A drum-shaped battery is clamped between two flat metal plates. Something must fill the gap at each end, take up tolerances and spread the load when the machine is dropped.

- The gap is 2 mm at either end.
- The drum's end is 188 mm across. Leads come up through a 14 mm hole on its axis.
- Six posts, 8 mm thick, stand on a 176 mm circle at 30, 90, 150, 210, 270 and 330 degrees.
- At the upper end two copper tabs, 26 mm wide, rise 86.6 mm from the axis at 240 and 300 degrees. They are already upright when this part goes on.
- In a hard knock the battery presses on one end with 920 N.
- 1,200 a year, two for each battery.

A soft sheet that is thicker than its gap takes up the tolerances by itself. I use closed-cell silicone sponge, 3 mm thick, which the 2 mm gap squeezes by a third.

The pad is 180 mm across and covers nearly the whole end of the drum. With its cut-outs it has about 23,700 mm², so the 920 N knock adds only 0.04 MPa. The 40 mm hole in the middle stays well clear of the leads.

Six notches, 9 mm wide and open to the edge, fit round the posts. Two more, 30 mm wide, let the pad drop straight down past the upright tabs. Only the upper end needs these, but cutting them in both pads leaves one shape to die-cut and stock.

The model, in CadQuery:

```python
"""Pack pad."""

import math
import cadquery as cq

CELL_PITCH = 22.6
GROUPS = 6
PACK_TURN = 270
BUS_GAP = 3
PAD_R = 90
PAD_T = 3
PAD_BORE = 40
POST_D = 8
POST_R = 88
TAB_W = 26


def lattice(a, b):
    return CELL_PITCH * (a + b / 2), CELL_PITCH * b * math.sqrt(3) / 2


GROUP_TURNS = [PACK_TURN + 360 * k / GROUPS for k in range(GROUPS)]
TAB_ANGLE = 180 / GROUPS
BUS_EDGE = (1 - BUS_GAP / lattice(0, 1)[1]) / 2
TAB_ROOT = lattice(0, 4 + BUS_EDGE)[1]
TERMINAL_PLATES = (0, GROUPS - 1)
TAB_TURNS = [GROUP_TURNS[k] + TAB_ANGLE for k in TERMINAL_PLATES]

sheet = cq.Workplane("XY").circle(PAD_R).circle(PAD_BORE / 2).extrude(PAD_T)

posts = (
    cq.Workplane("XY")
    .polarArray(POST_R + POST_D, PACK_TURN, 360, GROUPS)
    .slot2D(2 * POST_D + POST_D + 1, POST_D + 1)
    .extrude(PAD_T)
)
sheet = sheet.cut(posts)

tab = (
    cq.Workplane("XY")
    .box(TAB_W, TAB_W + 4, PAD_T, centered=(False, True, False))
    .translate((TAB_ROOT - 0.5, 0, 0))
)
for turn in TAB_TURNS:
    sheet = sheet.cut(tab.rotate((0, 0, 0), (0, 0, 1), turn))

result = sheet
```
